This piece joins a repair stand's mast to its folding clamp head. The datum is the head's hinge, an M8 bolt lying crosswise. The mast, a 40 mm tube with a 2 mm wall, has its axis 43 mm behind the hinge and its end 31 mm below. Two 8 mm steel spacers cross the tube fore and aft, 49 and 78 mm below the hinge.

The head's cheeks are 28.2 mm apart. Its barrel, 24 mm in radius, runs 67 mm above the hinge and slopes up 10° from square to the mast. It must stop 1.5° above that and fold down 95°. In use a prop, 27 mm wide, stands on this piece 28.5 mm ahead of the hinge and 1.6 mm above it, pressing down with 2.5 kN. The prop is 6 mm thick and swings on a pin in the head, 27 mm above its foot; in use this pin is 29.5 mm ahead of the hinge and 28.6 mm above it. The bicycle adds 59 N m sideways. Yearly need: 20,000, for outdoor use.

The shape combines a deep tube seat with a profiled tongue, so I mould it in PA6-GF30.

The sleeve is 48 mm across and takes 69 mm of the tube. Its bore is drafted, but eight straight lands at 39.92 mm hold the tube without shake. The spacer holes are drilled to 8.1 mm, so that the steel spacers dowel sleeve and tube together.

The tongue is 28 mm thick, which leaves 0.2 mm between the cheeks and takes the sideways moment from them. Its front rim is notched to form the ledge for the prop. The rim below the ledge is round, with a radius of 32 mm about the hinge, so the lifted prop can ride on it as the head folds. The top edge is cut to meet the barrel at 1.5° over.

Solid, the tongue would sink and hold voids. Pockets from both sides leave ribs that run out from the hinge, and a core hollows its back. The hinge hole and the ledge are the places to watch in load tests.

The part in FreeCAD (millimetres):

```python
"""Head socket. A sleeve on the mast with a tongue; the latch stands on the ledge in the tongue's rim."""

from math import cos, degrees, radians, sin, tan
import FreeCAD as App
import Part
from FreeCAD import Vector

WALL, RIB = 4, 3.5  # of the nylon mouldings
DRAFT, CORE_DRAFT = 1, 0.5
PIVOT_HOLE = 8.2
PLAY = 0.2
BORE_DRAFT = 0.6
LEAD_IN = 1.5
LANDS, LAND_W, LAND_FIT = 8, 3, 0.08  # straight lands in a drafted seat, and their snug fit in the socket
UPPER_D = 40
HEAD_X = 43
HEAD_TILT = 10
SOCKET_TOP, SOCKET_L, SOCKET_BOLTS = -27, 73, (-49, -78)
SOCKET_R, SHOULDER_H = UPPER_D / 2 + WALL, 11
SPACER_HOLE = 8.1
TONGUE_Y, TONGUE_R = 14, 32
TONGUE_FOOT, TONGUE_KNEE, TONGUE_WALL = (-61, SOCKET_TOP - 2), (-57, -2), -28
TONGUE_CORE_L = 69
TONGUE_CELLS = [[(-25, -28), (-6, -4.5), (-7, -1.5), (-25, -1.5)], [(-25, 1.5), (-7, 1.5), (-6, 4), (-25, 22)],
                [(-25.5, 25.5), (-4, 6), (-1.5, 7), (-1.5, 29), (-14, 37), (-25.5, 35)], [(1.5, 7), (4, 5.5), (16, 15), (9, 20), (1.5, 22)],
                [(7, 1.5), (22, 1.5), (21, 6), (18, 12.5), (6, 3.5)], [(7, -1.5), (6, -4), (21, -19), (26, -12), (28, -2)],
                [(4, -6), (18.5, -21), (7, -31), (1.5, -32), (1.5, -7)], [(-1.5, -7), (-1.5, -32), (-26, -38.5), (-26, -34), (-4, -6)]]
AXIS_Z = 67
BARREL_R = 24
LATCH = (34, 23)
PROP_L = 27
PROP_T = 6
PROP_ANGLE = 12
HEAD_OVER = 1.5

ORIGIN = Vector(0, 0, 0)
X, Y, Z = Vector(1, 0, 0), Vector(0, 1, 0), Vector(0, 0, 1)


def slope(depth, angle=CORE_DRAFT):
    return depth * tan(radians(angle))


def turned(points, origin=(0, 0, 0)):
    """A profile of (radius, height) points, revolved about the vertical through origin."""
    profile = Part.makePolygon([Vector(r, 0, h) for r, h in points + points[:1]])
    return Part.Face(profile).revolve(ORIGIN, Z, 360).translated(Vector(*origin))


def rectangle(x, length, width, radius=0):
    """The corners of a rectangle centred on (x, 0), for drafted()."""
    return [(x + i * length / 2, j * width / 2, radius) for i, j in ((-1, -1), (1, -1), (1, 1), (-1, 1))]


def drafted(corners, depth, angle=CORE_DRAFT):
    """A solid on an outline of (x, y, radius) corners, narrowing from z = 0 up to depth."""
    inset = slope(depth, angle)
    points = [Vector(x, y, 0) for x, y, _ in corners]
    radii = [radius for _, _, radius in corners]
    if sum(points[i - 1].cross(points[i]).z for i in range(len(points))) < 0:
        points.reverse()
        radii.reverse()
    count = len(points)
    sides = [(points[(i + 1) % count] - points[i]).normalize() for i in range(count)]

    # the lines that climb from each corner: one if it is sharp, three along its cone if it is round
    faces, rails = [], []
    for i in range(count):
        point, radius = points[i], radii[i]
        n1, n2 = Z.cross(sides[i - 1]), Z.cross(sides[i])
        inward = (n1 + n2) * (1 / (1 + n1.dot(n2)))
        if radius:
            centre = point + inward * radius
            normals = (n1, (n1 + n2).normalize(), n2)
            rail = [(centre - n * radius, centre - n * (radius - inset) + Z * depth) for n in normals]
            turn = degrees(sides[i - 1].getAngle(sides[i]))
            faces.append(Part.makeLine(*rail[0]).revolve(centre, Z, turn))
        else:
            rail = [(point, point + inward * inset + Z * depth)]
        rails.append(rail)

    rims = ([], [])
    for i in range(count):
        rail = rails[i]
        start, end = rail[-1], rails[(i + 1) % count][0]
        faces.append(Part.Face(Part.makePolygon([start[0], end[0], end[1], start[1], start[0]])))
        for level, rim in enumerate(rims):
            if len(rail) == 3:
                rim.append(Part.Arc(*[line[level] for line in rail]).toShape())
            rim.append(Part.makeLine(start[level], end[level]))
    faces += [Part.Face(Part.Wire(rim)) for rim in rims]
    return Part.Solid(Part.Shell(faces))


def seat_core(d, depth):
    """The steel that cores a seat from z = 0 down to depth: drafted, but for lands that stay true to d, with a lead-in at its mouth."""
    mouth = d / 2 + PLAY / 2 + slope(depth, BORE_DRAFT)
    land = drafted(rectangle(d / 2, WALL, LAND_W + 2 * slope(depth)), depth).rotated(ORIGIN, X, 180)
    lands = [land.rotated(ORIGIN, Z, (2 * i + 1) * 180 / LANDS) for i in range(LANDS)]
    return (
        turned([(0, 0), (d / 2 + PLAY / 2, 0), (mouth, -depth), (0, -depth)])
        .cut(lands)
        .fuse(turned([(0, 0), (d / 2, 0), (d / 2, LEAD_IN - depth), (mouth + PLAY, -depth), (0, -depth)]))
        .removeSplitter()
    )


def tilted(x, z, over=0):
    """From the barrel's axes to the mast's."""
    a = radians(HEAD_TILT + over)
    return (x * cos(a) - z * sin(a), x * sin(a) + z * cos(a))


BROW, CROWN = (tilted(x, AXIS_Z - BARREL_R, HEAD_OVER) for x in (-6, -26))  # the lifted barrel stops on this edge


def tongue_core():
    length = TONGUE_WALL - TONGUE_FOOT[0] - 2
    section = rectangle(TONGUE_WALL - length / 2, length, 2 * (TONGUE_Y - RIB), 1.5)
    # the back of the core runs a wall's thickness inside the tongue's, from below the foot to the crown
    low = (2 * TONGUE_FOOT[0] - TONGUE_KNEE[0] + WALL, 2 * TONGUE_FOOT[1] - TONGUE_KNEE[1])
    back = [low, (TONGUE_KNEE[0] + WALL, TONGUE_KNEE[1]), (CROWN[0] + WALL, CROWN[1]), (0, CROWN[1]), (0, low[1]), low]
    inside = Part.Face(Part.makePolygon([Vector(x, -TONGUE_Y, z) for x, z in back])).extrude(Y * (2 * TONGUE_Y))
    # the hollow of the shoulder
    hollow = turned(
        [(0, -2 * WALL), (SOCKET_R - 5, -2 * WALL), (SOCKET_R - 5.1, -2), (TONGUE_Y - 5, SHOULDER_H - 2), (0, SHOULDER_H - 2)],
        (-HEAD_X, 0, SOCKET_TOP),
    )
    return (
        drafted(section, TONGUE_CORE_L)
        .translated(Vector(0, 0, SOCKET_TOP - 2 * WALL))
        .common(inside)
        .fuse(hollow)
    )


machined = True

notch_r = LATCH[0] * cos(radians(PROP_ANGLE)) - LATCH[1] * sin(radians(PROP_ANGLE)) - PROP_T / 2

outline = [(*TONGUE_FOOT, 0), (-HEAD_X + 14, TONGUE_FOOT[1], 0), (-HEAD_X + 14, -44, 0), (8, -34, 0), (20, -24, 0), (15, 22, 0),
           (*BROW, 0), (*CROWN, 0), (*TONGUE_KNEE, 25)]
latch_x, latch_z = tilted(*LATCH)
narrowing = slope(TONGUE_Y)
half_tongue = (
    drafted(outline, TONGUE_Y)
    .rotated(ORIGIN, X, 90)
    .fuse(Part.makeCone(TONGUE_R, TONGUE_R - narrowing, TONGUE_Y, ORIGIN, -Y))
    .cut(Part.makeCone(PROP_L, PROP_L + narrowing, TONGUE_Y, Vector(latch_x, 0, latch_z), -Y))
    .fuse(Part.makeCone(notch_r, notch_r - narrowing, TONGUE_Y, ORIGIN, -Y))
    .removeSplitter()
)

pockets = []
for cell in TONGUE_CELLS:
    pocket = drafted([(x, z, 1) for x, z in cell], TONGUE_Y - WALL / 2, DRAFT)
    pockets += [
        pocket.rotated(ORIGIN, X, 90).translated(Vector(0, TONGUE_Y, 0)),
        pocket.mirror(ORIGIN, Z).rotated(ORIGIN, X, 90).translated(Vector(0, -TONGUE_Y, 0)),
    ]

sleeve = turned(
    [(0, -SOCKET_L), (SOCKET_R, -SOCKET_L), (SOCKET_R, 0), (TONGUE_Y - 0.5, SHOULDER_H), (0, SHOULDER_H)],
    (-HEAD_X, 0, SOCKET_TOP),
)

# narrowest in the middle, widening to both sides
pivot_r = PIVOT_HOLE / 2
pivot_mouth = pivot_r + slope(TONGUE_Y)
pivot = turned(
    [(0, -TONGUE_Y), (pivot_mouth, -TONGUE_Y), (pivot_r, 0), (pivot_mouth, TONGUE_Y), (0, TONGUE_Y)]
).rotated(ORIGIN, X, 90)

socket = (
    half_tongue.fuse(half_tongue.mirror(ORIGIN, Y))
    .cut(pockets)
    .fuse(sleeve)
    .cut(tongue_core())
    .cut(seat_core(UPPER_D - LAND_FIT, SOCKET_L - WALL).translated(Vector(-HEAD_X, 0, SOCKET_TOP - WALL)))
    .cut(pivot)
)
if machined:
    reach = SOCKET_R + 1
    socket = socket.cut(
        [Part.makeCylinder(SPACER_HOLE / 2, 2 * reach, Vector(-HEAD_X - reach, 0, z), X) for z in SOCKET_BOLTS]
    )

result = socket.removeSplitter()
Part.show(result)
```
